When a robot vacuum stops, or its dust tank is carried to the bin, dust must not fall back out of the inlet. Design the non-return closure on the inside of the tank's polycarbonate door.

Datum: middle of the door's width, heights above the floor, mm.
- Inlet: x -40 to 40, z 26 to 39, corner radius 2.
- Flat door face all round it; a rib projects above from z 42.7, another below up to z 17.2.
- The fan can pull 2,000 Pa, but the closure should open at about 100 Pa to save suction.
- It closes without power and lets hair and crumbs through.
- Damp dust; the owner rinses the tank.
- One per robot, 50,000 a year.

A hinge with a pin would collect hair, so the flap is its own hinge: a sheet of EPDM that hangs by its upper edge. EPDM stays flexible and stands rinsing.

Thickness decides the opening pressure. At 0.5 mm, with a modulus near 3 MPa, EI is 3 x 84 x 0.5³ / 12 = 2.6 N·mm². 100 Pa on the opening loads the flap with 0.008 N/mm over 13 mm, which turns its free edge by 0.008 x 13³ / (6 x 2.6), about 1 radian. That is wide open. Doubling the thickness would make it eight times stiffer.

The flap is 84 x 18.4. It laps the door by 2 at the sides and below, so it closes on a flat face. The upper lap is 3.4, enough for a strip of adhesive, and stops 0.3 under the rib. It is a plain die-cut shape with 2 mm corners.

The model, in build123d:

```python
"""Inlet flap. It hangs behind the inlet by its upper edge; 100 Pa bend it open.

Drawn flat: x runs from the middle of the door's width, y is the height above the floor,
and z = 0 lies on the door's inner face, with +z into the tank.
"""

from build123d import *

PORT_X = 40
INLET_Z0 = 26
INLET_Z1 = 39
FLAP_T = 0.5
FLAP_LAP = 3.4
ADD = Mode.ADD


def outline(*corners):
    """A polygon; a third number rounds that corner."""
    turn = sum(a[0] * b[1] - a[1] * b[0] for a, b in zip(corners, corners[1:] + corners[:1]))
    with BuildSketch() as s:
        Polygon(*[c[:2] for c in corners][::1 if turn > 0 else -1], align=None)
        for x, y, *r in corners:
            if r and r[0]:
                fillet(s.vertices().sort_by_distance((x, y, 0))[0], r[0])
    return s.sketch


def rect(x0, x1, y0, y1, r=0):
    return outline((x0, y0, r), (x1, y0, r), (x1, y1, r), (x0, y1, r))


def straight(sketch, z0, z1, mode=ADD, on=Plane.XY):
    """Extrudes a sketch from z0 to z1 along the normal of a plane."""
    with BuildPart() as feature:
        extrude(on.offset(z0) * sketch, z1 - z0, dir=on.z_dir)
    add(feature.part, mode=mode)


with BuildPart() as flap:
    straight(rect(-PORT_X - 2, PORT_X + 2, INLET_Z0 - 2, INLET_Z1 + FLAP_LAP, 2), 0, FLAP_T)

result = flap.part
```
